- Job: the face of a rack synthesizer module. It carries the controls and the circuit boards behind them, and screws to the case.
- Datum: the panel's middle, x right, y up, in mm.
- Case: standard height 128.5, slot 40.64 wide. M3 rail screws at x = -12.65 and 12.75, y = ±61.25.
- Six potentiometers: M7 bushes at x = ±11.5, y = 44.5, 27 and 9.5. Thread reaches 5 forward of the panel's back; nuts are 2 thick.
- Twelve jacks at x = -14, 0 and 14. Plain 5.6 bushes at y = -7.5, -20.7 and -33.9; M6 bushes at y = -47.1, reaching 4.7 forward of the back, with nuts 1.8 thick. Their flanges bear on the back.
- Eight 3 mm LEDs at x = 0, from y = 33.2 down at 4.5 pitch, entering from behind.
- Load: 100 N pushing inward on any potentiometer, without lasting bend.
- Indoors, touched by damp hands.
- 300 a year.

Leaning on a potentiometer at y = 9.5 sets the thickness. Between the screw rows the moment is 100 × 51.75 × 70.75 / 122.5 = 2,990 N·mm, and the holes in that row leave 23.8 mm of width. In 2 mm sheet that gives 188 MPa, below the 276 MPa yield of 6061-T6 aluminium; 1.5 mm would reach 335 MPa. Two millimetres also leaves 3 mm of potentiometer thread for a 2 mm nut, and 2.7 mm of jack thread for a 1.8 mm one.

The width is 40.3 mm, which leaves 0.34 mm in the slot. Every bush and LED hole is 0.2 mm over its part, so all 26 enter together: 7.2, 6.2, 5.8 and 3.2 mm. The rail holes are 3.2 mm too, so there are four sizes in all.

The sheet is milled face up in one set-up, with a 0.2 mm chamfer round the front edge where fingers meet it. It is then tumbled, and anodised against sweat.

CAD program (CadQuery, mm):

```python
"""Front panel."""

import cadquery as cq

PANEL_H, PANEL_W, PANEL_T = 128.5, 40.3, 2
PANEL_BREAK = 0.2
HP = 5.08
RAIL_HOLE, RAIL_ROWS, RAIL_EDGE = 3.2, 122.5, 7.5  # M3 rack screws
RAILS = [(RAIL_EDGE - PANEL_W / 2 + n * HP, s * RAIL_ROWS / 2) for s in (1, -1) for n in (0, 5)]
BUSH_PLAY = 0.2
POT_COLUMN, POT_TOP, POT_PITCH = 11.5, 44.5, 17.5
POTS = [(s * POT_COLUMN, POT_TOP - row * POT_PITCH) for row in range(3) for s in (-1, 1)]
LED_TOP, LED_PITCH = 33.2, 4.5
LEDS = [(0, LED_TOP - n * LED_PITCH) for n in range(8)]
JACK_COLUMN = 14
JACK_TOP, JACK_PITCH = -7.5, 13.2
JACKS = [(s * JACK_COLUMN, JACK_TOP - row * JACK_PITCH) for row in range(4) for s in (-1, 0, 1)]
PLAIN_JACKS, NUT_JACKS = JACKS[:9], JACKS[9:]
POT_BUSH = 7
JACK_PLAIN = 5.6
JACK_THREAD = 6
LED_D = 3


def panel_holes():
    return [(LED_D + BUSH_PLAY, LEDS), (RAIL_HOLE, RAILS), (JACK_PLAIN + BUSH_PLAY, PLAIN_JACKS),
            (JACK_THREAD + BUSH_PLAY, NUT_JACKS), (POT_BUSH + BUSH_PLAY, POTS)]


panel = (
    cq.Workplane("XY")
    .rect(PANEL_W, PANEL_H)
    .extrude(PANEL_T)
    .faces(">Z")
    .edges()
    .chamfer(PANEL_BREAK)
)
for d, places in panel_holes():
    panel = panel.faces(">Z").workplane(origin=(0, 0, PANEL_T)).pushPoints(places).hole(d)

result = panel
```
